Three posts hang a motor plate under a robot's carriage, with 66 mm between the two faces, and must also place it sideways, because the plate centres a standing tube that has only 0.7 mm of room a side in a fast hollow shaft. On the carriage, each post meets a spigot 8.94 mm across and 1.7 mm high; in the plate, a seat 9 mm across and 2 mm deep. An M5 screw runs through each, tightened to 4.5 kN, and 600 posts are needed a year.

A plain spacer would leave the plate free to shift by the screws' clearance, so each end locates. The top has a counterbore 9 mm wide and 2 mm deep over the carriage's spigot. The foot has a pilot of 8.94 mm, 1.7 mm long, for the plate's seat. Each joint can shift by 0.03 mm, or 0.06 mm together, little beside the tube's 0.7 mm.

Both pilots are shorter than their seats, so the load passes through the shoulders and the 66 mm stays true.

The post is cut from drawn 12 mm bar in 6061-T6, faced, drilled and turned at the foot. The 6.6 mm bore clears the M5 screw, so the pilots alone decide the position. The narrowest contact is the ring between the top's two chamfers, 9.6 to 11.4 mm across: 4,500 N / 29.7 mm² = 152 MPa, which the alloy bears.

CAD program (CadQuery, mm):

```python
"""Theta post. Piloted at both ends, so that the motor plate centres the guide tube in the reducer's hollow shaft."""

import cadquery as cq

CLEARANCE = {2.5: 2.9, 3: 3.4, 4: 4.5, 5: 5.5, 6: 6.6}
EDGE = 0.3
SLIP = 0.06
PLATE_T = 8
POST_D = 12
POST_SINK = 2
HEAD_MID = 225
THETA_PLATE_Z = 151
POST_PILOT_D = 9
POST_PILOT_H = 1.7


bore, pilot, top = CLEARANCE[6], POST_PILOT_D - SLIP, HEAD_MID - THETA_PLATE_Z - PLATE_T
pillar = (
    cq.Workplane("XY")
    .circle(POST_D / 2)
    .extrude(top)
    .faces("<Z")
    .edges()
    .chamfer(EDGE)
    .faces("<Z")
    .workplane()
    .circle(pilot / 2)
    .extrude(POST_PILOT_H)
    .faces(">Z")
    .workplane()
    .cboreHole(bore, POST_PILOT_D, POST_SINK)
    .faces("<Z or >Z")
    .edges()
    .chamfer(EDGE)
)

result = pillar
```
